A worm wheel must slip on its shaft under a knock, before its teeth break. It does so between two friction plates, one on each side; this note asks for that plate. A robot has three such drives, so 300 plates a year.

The wheel is bronze. Its web is 3 mm thick with a 25 mm bore, at the bottom of a recess on each side, 51 mm in diameter and 4 mm deep. The shaft, of aluminium 7075-T6, is 25 mm in diameter with two flats, 21 mm apart, and each plate must turn with it yet slide along it. A disc spring, 50 mm across, presses the pack together with 13.6 kN; on the far side a 32 mm spacer backs it.

Slip should start near 54 N m, shared by the two plates. All runs in grease and slips only now and then.

Slip torque follows from the friction radius, so the plate fills the recess: 50 mm outside, with 0.5 mm of air all round. Its mean radius is then 19.4 mm, and 2 x 13.6 kN x 19.4 mm at a greased friction of 0.1 gives 53 N m. The actual value has to be tested and set with the spring.

The hole follows the shaft's flats with 0.3 mm of play, so the plate slides and can turn freely by 1.3 degrees each way. Each plate passes 27 N m. With that play it bears first on one end of each flat, and there the metal beds in: C45 yields near 340 MPa, the shaft near 500 MPa. At 340 MPa and 3 mm thickness, 2.3 mm of each flat carries the force, 2.4 kN with a lever of 5.6 mm, once the edges have given by about 0.08 mm and the plate has turned by 2 degrees in all. The flats hold, but hard knocks mark them and add up to 0.7 degrees of play each way. 3 mm still lies within the 4 mm recess.

Steel on bronze in grease is a pair that doesn't seize. The plate is a plain flat shape, so a laser cuts it whole, and it is blackened.

CAD program (FreeCAD, mm):

```python
"""Clutch plate."""

import FreeCAD as App
import Part
from FreeCAD import Vector

OUTPUT_D = 25
OUTPUT_FLATS = 21
CLUTCH_D = 50
CLUTCH_PLATE = 3


def make_clutch_plate():
    plate = Part.makeCylinder(CLUTCH_D / 2, CLUTCH_PLATE)
    width = OUTPUT_FLATS + 0.3
    bore = Part.makeCylinder((OUTPUT_D + 0.3) / 2, CLUTCH_PLATE)
    flats = Part.makeBox(width, CLUTCH_D, CLUTCH_PLATE, Vector(-width / 2, -CLUTCH_D / 2, 0))
    return plate.cut(bore.common(flats))


result = make_clutch_plate()
Part.show(result)
```
